Each motor of the drone has a speed controller, carried on the side of an arm tube by two identical clamps. Design the clamp.

Take the tube's axis as datum. The tube is 38.1 mm outside, 38.23 at most, with a 1.2 mm wall. Leads run inside, so it may not be drilled. The controller is a 430 g box with a flat back, 140 mm along the tube and 64 mm high. The back has four M4 threads, 8 mm deep: 44 mm either side of its middle along the tube, and 26.5 mm above and below the axis. A slot in the tube reaches 28 mm either side of that same middle; keep off it.

A second tube runs parallel, 80 mm away, with clamps of its own, so stay within 35 mm above and below the axis. Vibration is 33 to 45 Hz, landings 2 g. Quantity: 1,200 a year.

The controller already has threads in its back, so I let its own screws close the clamp. The part is a 44 mm ring with a flat pad on one side, milled from 6061-T6, 9.5 mm thick. At the 44 mm stations it stays 11 mm clear of the slot.

The pad is 62 mm high and lies 22 mm from the tube's axis, tangent to the ring. On the far side a lug ends 7 mm behind the axis. Two M4 x 35 screws enter at the lug, pass 29 mm of clamp and take 6 mm of thread in the controller.

A 3.6 mm slit runs from the bore out through one end. The screw on that side pulls the lug across it and tightens the ring; the other screw simply holds the controller. The 38.3 mm bore passes the largest tube, and chamfers at its mouths help it slide on. The ring's 2.85 mm wall is thin enough to flex shut.

The model, in build123d:

```python
"""Controller clamp. The controller lies on the pad at +y; its upper screw also draws the slit shut."""

from build123d import *

LEAD_IN = 0.4
CLEAR = {3: 3.4, 4: 4.5, 5: 5.5, 6: 6.6, 8: 9}  # clearance holes
SEAT_D = 38.3  # bore of every clamp; the drawn tube is 38.23 at most
CLIP_T, CLIP_RING, CLIP_PAD, CLIP_LUG, CLIP_H, CLIP_SCREW_Z, CLIP_SLIT = 9.5, 44, 22, 7, 62, 26.5, 3.6
BOTH = (1, -1)


def lead_ins(thickness, *heights):
    """The chamfers at both mouths of the tube seats in a clamp."""
    r = SEAT_D / 2
    return [Solid.make_cone(r + LEAD_IN, r - LEAD_IN, 2 * LEAD_IN, Plane((end * thickness / 2, 0, z), z_dir=(-end, 0, 0))) for end in BOTH for z in heights]


with BuildPart() as clamp:
    with BuildSketch(Plane.YZ) as outline:
        Circle(CLIP_RING / 2)
        with Locations(((CLIP_PAD - CLIP_LUG) / 2, 0)):
            RectangleRounded(CLIP_PAD + CLIP_LUG, CLIP_H, 1)
        fillet(outline.vertices().filter_by(lambda v: abs(v.X + CLIP_LUG) < 1e-4 and abs(v.Y) < CLIP_RING / 2), 1.8)
        Circle(SEAT_D / 2, mode=Mode.SUBTRACT)
        Rectangle(CLIP_SLIT, CLIP_H, align=(Align.CENTER, Align.MIN), mode=Mode.SUBTRACT)
    extrude(amount=CLIP_T / 2, both=True)
    add(lead_ins(CLIP_T, 0), mode=Mode.SUBTRACT)
    with Locations(Plane.XZ), Locations((0, CLIP_SCREW_Z), (0, -CLIP_SCREW_Z)):
        Hole(CLEAR[4] / 2)

result = clamp.part
```
